The key turns this piece, and it draws back the pawl of a steering wheel lock. Datum: its axis, z = 0 at the face; with the key at rest the pins lie toward +X, and the pawl draws back toward −Y.

It runs in a 10 mm bore, 17 mm long, with a recess for a head, 13.5 mm across and 1.2 mm deep. A standard E-clip, 1 mm thick for an 8 mm groove, retains it behind the bore. The key blade reaches 19.4 mm in and is 5 mm wide; it is 2 mm thick, but 1.5 mm along its notched half. From z = −14.5 its back slopes in toward the tip: at z = −17 it is 3.8 mm off the axis, and so passes inside the clip. Five 2.45 mm pins ride on it at z = −3 to −15, 3 mm apart, down to 1.5 mm beyond the axis.

The pawl has a recess between z = −23.1 and −27. Its rear face lies 1.975 mm behind the axis and must move back 3 mm against a 14 N spring, then stay there. The key turns clockwise, seen from the face. A lug in the housing, on the −X side and behind z = −22.2, catches this piece's rear end and ends the turn at 150°. A straight wire pushed down the keyway must not reach the pawl. Key torque is up to 1 N·m; the yearly number is 100,000.

The pawl has to be pulled 3 mm and then held with no hand on the key. A half-round tail does both. Its back has the body's radius of 4.975 mm, so it pushes a face at 1.975 mm back by exactly 3 mm. The flat is 1.1 mm off the axis. From about 103° the round back bears on the pawl, and the spring has no lever to turn it back.

The piece is turned from free-cutting brass C360, 9.95 mm across, with a 13.3 mm head and an 8 mm groove for the clip.

The keyway is milled from the side, so it can end blind at 20 mm. The full collar behind it, 1.8 mm thick, shuts off the pawl. At the pins the keyway is only 1.65 mm wide, narrower than the 2.5 mm chambers, so the chamber walls guide the pins down to their points. Toward the back of the key it widens to 2.15 mm.

CAD program (FreeCAD, mm):

```python
"""Core."""

import FreeCAD as App
import Part
from FreeCAD import Vector

lock_z = 28
recess_z = 1
shell_d, shell_l, core_d, head_d, head_l, running = 24, 17, 10, 13.5, 1.2, 0.05  # all behind the face
clip_t = 1
clip_groove_d = 8
keyway_l = 20
keyway_r = 0.8
tail_from = 21.8
tail_flat = 1.1
chamber_d = 2.5
chamber_first = 3
chamber_pitch = 3
code, cut_heights = (1, 3, 2, 0, 1), (-1.5, -1, -0.5, 0)  # this lock's code, and the heights over the core's axis
blade_t = 2
blade_crest = 0.2
ward_x = -2.5
ward_depth = 0.5
key_play = 0.15
core_r = (core_d - running) / 2
core_l = lock_z - recess_z - 0.5
chambers = [-chamber_first - k * chamber_pitch for k in range(len(code))]
chamber_floor = cut_heights[0]
keyway_half, keyway_roof, keyway_ward = (blade_t - ward_depth + key_play) / 2, blade_crest + key_play, ward_x + key_play


def turned(outline):
    """A round piece from its half section in the XZ plane."""
    points = [Vector(x, 0, z) for x, z in outline]
    section = Part.Face(Part.makePolygon(points + points[:1]))
    return section.revolve(Vector(0, 0, 0), Vector(0, 0, 1), 360)


def drill_chambers(body, d, floor):
    drills = [Part.makeCylinder(d / 2, shell_d, Vector(floor, 0, z), Vector(1, 0, 0)) for z in chambers]
    return body.cut(drills)


head, neck, groove = head_d / 2 - 0.1, clip_groove_d / 2, -shell_l - clip_t - 0.1
core = turned([(0, 0), (head - 0.3, 0), (head, -0.3), (head, -head_l), (core_r, -head_l), (core_r, -shell_l), (neck, -shell_l), (neck, groove),
               (core_r, groove), (core_r, -core_l), (0, -core_l)])
core = core.cut(
    Part.makeBox(head_d, head_d, core_l, Vector(-head_d / 2, tail_flat - head_d, -tail_from - core_l))
)
for floor, wider in ((keyway_roof, 0), (keyway_ward, ward_depth)):
    keyway = Part.makeBox(
        head_d, 2 * keyway_half + wider, 2 * keyway_l, Vector(floor - head_d, -keyway_half - wider, -keyway_l)
    )
    along_x = [e for e in keyway.Edges if abs(e.tangentAt(e.FirstParameter).x) > 0.9]
    core = core.cut(keyway.makeFillet(keyway_r, along_x))
core = drill_chambers(core, chamber_d, chamber_floor)

result = core.removeSplitter()
Part.show(result)
```
